A motor's first gear stage has two planets that turn on fixed pins. The carrier stands still on the motor's plate and holds those pins' far ends, and also a pin for the clutch behind. Distances run rearward from the plate.

- Fixing: two M5 x 16 screws through the 5 mm plate into the motor, at ±18 mm from the axis; heads 8.5 mm.
- Planets: centres ±17 mm, at right angles to the screws. They fill 0.2 to 22.5 mm, with wheels of 28 mm from 4.7 to 13.7 and pinions of 14.6 mm from there to 21.5.
- Planet pins: 5.01 mm, pressed in behind the planets, true to 0.02 mm.
- Sun on the axis: 8.4 mm across, from 4.2 to 14.2.
- Clutch pin on the axis: 10.04 mm, from 15.7, with a 14 mm collar whose front face stands at 25.5.
- A ring turns round it: bore 44.9 mm from 14.2, web at 27.2.
- Loads when the clutch slips: 320 N on each planet, and 490 N across the clutch pin at 54 mm.

Planets, sun and screws leave only odd-shaped gaps for metal, which a die casting in A380 fills without milling. Only holes are machined, the three for pins in one set-up.

A 4 mm wall behind the planets holds their pins in 4.98 mm reamed holes, countersunk to start the press. Two posts run between the wheels to the plate, 22.7 mm away, and end in 4 mm ears for the screws. That leaves 7 mm of thread in the motor.

The clutch pin sits in a boss 11.5 mm long, with a recess 1.2 mm deep for its collar. The wall's radius is 21.3 mm; 3 degrees of draft bring it to 21.5 at its front edge, still 0.9 mm clear of the ring.

The posts are the weak spot. At the ears, 490 N x 50 mm bends them with about 105 MPa, before the planets' share. Rated work brings three quarters of that, so the posts need a fatigue test.

The model, in FreeCAD:

```python
"""Planet carrier.

Z = 0 is the wall's rear face, and Z runs forward to the plate at 26.7; the screws lie along X, the planets along Y.
Names that end in _AT are stations on the whole machine's scale, where the plate's rear face is at 116.7.
"""

import math
import FreeCAD as App
import Part
from FreeCAD import Vector

PLANET_Y = 17
HELIX = math.degrees(math.acos(15 / PLANET_Y))  # brings the first stage to the planets' centres
PLANET_WHEEL = (0.6, 40, -0.3, -HELIX)  # module, teeth, shift, helix


def slope(degrees):
    return math.tan(math.radians(degrees))


def pitch_r(gear):
    module, teeth, shift, helix = gear
    return module * teeth / 2 / math.cos(math.radians(helix))


def tip_r(gear):
    module, teeth, shift, helix = gear
    return pitch_r(gear) + module * (1 + shift)


MOTOR_AT = 121.7
MOTOR_SCREW_X = 18
PLATE_T = 5
PLATE_AT = MOTOR_AT - PLATE_T
CARRIER_AT, CARRIER_R, CARRIER_HALF, CARRIER_WALL, CARRIER_BOSS_L, CARRIER_GAP, CARRIER_POST, CARRIER_EAR = 90, 21.3, 11.8, 4, 11.5, 6.5, 13.6, 4
CARRIER_L = PLATE_AT - CARRIER_AT
PLANET_HOLE, PLANET_MOUTH = 4.98, 5.6  # reamed: a slip fit in the plate, on which the pins locate the carrier; tight and countersunk in the carrier
WEB_AT = 85.5
WEB_T = 4
CLUTCH_BUSH = (10, 12, 12)
PIN_COLLAR_D, PIN_COLLAR_T, PIN_COLLAR_AT = 14, 1.5, WEB_AT + WEB_T + 0.2  # it stops the press, and sets the clutch's end float
PIN_RECESS = (PIN_COLLAR_D + 0.5, PIN_COLLAR_AT + PIN_COLLAR_T - CARRIER_AT)


def pillars(places, r, start, end, lean=0.0):
    """Round bosses or holes along Z, of radius r at start; they widen by lean degrees toward end."""
    axis = Vector(0, 0, end - start)
    length = abs(end - start)
    if lean:
        return [Part.makeCone(r, r + length * slope(lean), length, Vector(x, y, start), axis) for x, y in places]
    return [Part.makeCylinder(r, length, Vector(x, y, start), axis) for x, y in places]


def drafted(outline, low, high, lean):
    """A straight loft of outline(grow, z) from low to high; it grows by lean degrees on the way."""
    return Part.makeLoft([outline(0, low), outline(abs(high - low) * slope(lean), high)], True, True)


def both_sides(shape):
    return [shape, shape.mirror(Vector(0, 0, 0), Vector(0, 1, 0))]


def carrier_outline(grow, z):
    r, half, corner = CARRIER_R + grow, CARRIER_HALF + grow, 2
    # centre of the corner's fillet, and its ends on the flat and on the circle
    cx = half - corner
    cy = math.sqrt((r - corner) ** 2 - cx ** 2)
    angle = math.atan2(cy, cx)
    mx, my = cx + corner * math.cos(angle / 2), cy + corner * math.sin(angle / 2)
    ex, ey = r * math.cos(angle), r * math.sin(angle)
    edges = [
        Part.LineSegment(Vector(half, -cy, z), Vector(half, cy, z)),
        Part.Arc(Vector(half, cy, z), Vector(mx, my, z), Vector(ex, ey, z)),
        Part.Arc(Vector(ex, ey, z), Vector(0, r, z), Vector(-ex, ey, z)),
        Part.Arc(Vector(-ex, ey, z), Vector(-mx, my, z), Vector(-half, cy, z)),
        Part.LineSegment(Vector(-half, cy, z), Vector(-half, -cy, z)),
        Part.Arc(Vector(-half, -cy, z), Vector(-mx, -my, z), Vector(-ex, -ey, z)),
        Part.Arc(Vector(-ex, -ey, z), Vector(0, -r, z), Vector(ex, -ey, z)),
        Part.Arc(Vector(ex, -ey, z), Vector(mx, -my, z), Vector(half, -cy, z)),
    ]
    return Part.Wire([e.toShape() for e in edges])


def carrier_gap(grow, z):
    """Between the two posts."""
    x, y = CARRIER_GAP + grow, 1.5 * CARRIER_R
    return Part.makePolygon([Vector(-x, -y, z), Vector(x, -y, z), Vector(x, y, z), Vector(-x, y, z), Vector(-x, -y, z)])


def planet_room(grow, z):
    r = tip_r(PLANET_WHEEL) + 0.4 + grow
    low = CARRIER_POST / 2 - grow
    high = low + 2 * CARRIER_R
    x = math.sqrt(r ** 2 - (PLANET_Y - low) ** 2)
    sides = Part.makePolygon([
        Vector(x, low, z),
        Vector(CARRIER_R, low, z),
        Vector(CARRIER_R, high, z),
        Vector(-CARRIER_R, high, z),
        Vector(-CARRIER_R, low, z),
        Vector(-x, low, z),
    ])
    arc = Part.Arc(Vector(-x, low, z), Vector(0, PLANET_Y - r, z), Vector(x, low, z))
    return Part.Wire(sides.Edges + [arc.toShape()])


def carrier_ears(grow, z):
    x, r = MOTOR_SCREW_X, 12 / 2 + grow
    edges = [
        Part.LineSegment(Vector(-x, -r, z), Vector(x, -r, z)),
        Part.Arc(Vector(x, -r, z), Vector(x + r, 0, z), Vector(x, r, z)),
        Part.LineSegment(Vector(x, r, z), Vector(-x, r, z)),
        Part.Arc(Vector(-x, r, z), Vector(-x - r, 0, z), Vector(-x, -r, z)),
    ]
    return Part.Wire([e.toShape() for e in edges])


def carrier_outside():
    outside = drafted(carrier_outline, 0, CARRIER_L, 3)
    ears = drafted(carrier_ears, CARRIER_L, CARRIER_L - CARRIER_EAR, -3)
    return outside.fuse(ears).removeSplitter()


def carrier_casting():
    casting = carrier_outside()
    casting = casting.cut(both_sides(drafted(planet_room, CARRIER_WALL, CARRIER_L, 1.5)))
    casting = casting.cut(drafted(carrier_gap, CARRIER_BOSS_L, CARRIER_L, 1.5))
    return casting.fuse(pillars([(0, 0)], 8.2, CARRIER_BOSS_L, 1, 3)).removeSplitter()


carrier = carrier_casting()
carrier = carrier.cut(pillars([(0, 0)], CLUTCH_BUSH[0] / 2, 0, CARRIER_BOSS_L) + pillars([(0, PLANET_Y), (0, -PLANET_Y)], PLANET_HOLE / 2, 0, CARRIER_WALL))
carrier = carrier.cut(pillars([(0, PLANET_Y), (0, -PLANET_Y)], PLANET_MOUTH / 2, 0, 1, -45))
carrier = carrier.cut(pillars([(0, 0)], PIN_RECESS[0] / 2, 0, PIN_RECESS[1]) + pillars([(MOTOR_SCREW_X, 0), (-MOTOR_SCREW_X, 0)], 5.5 / 2, CARRIER_WALL, CARRIER_L))

result = carrier.removeSplitter()
Part.show(result)
```
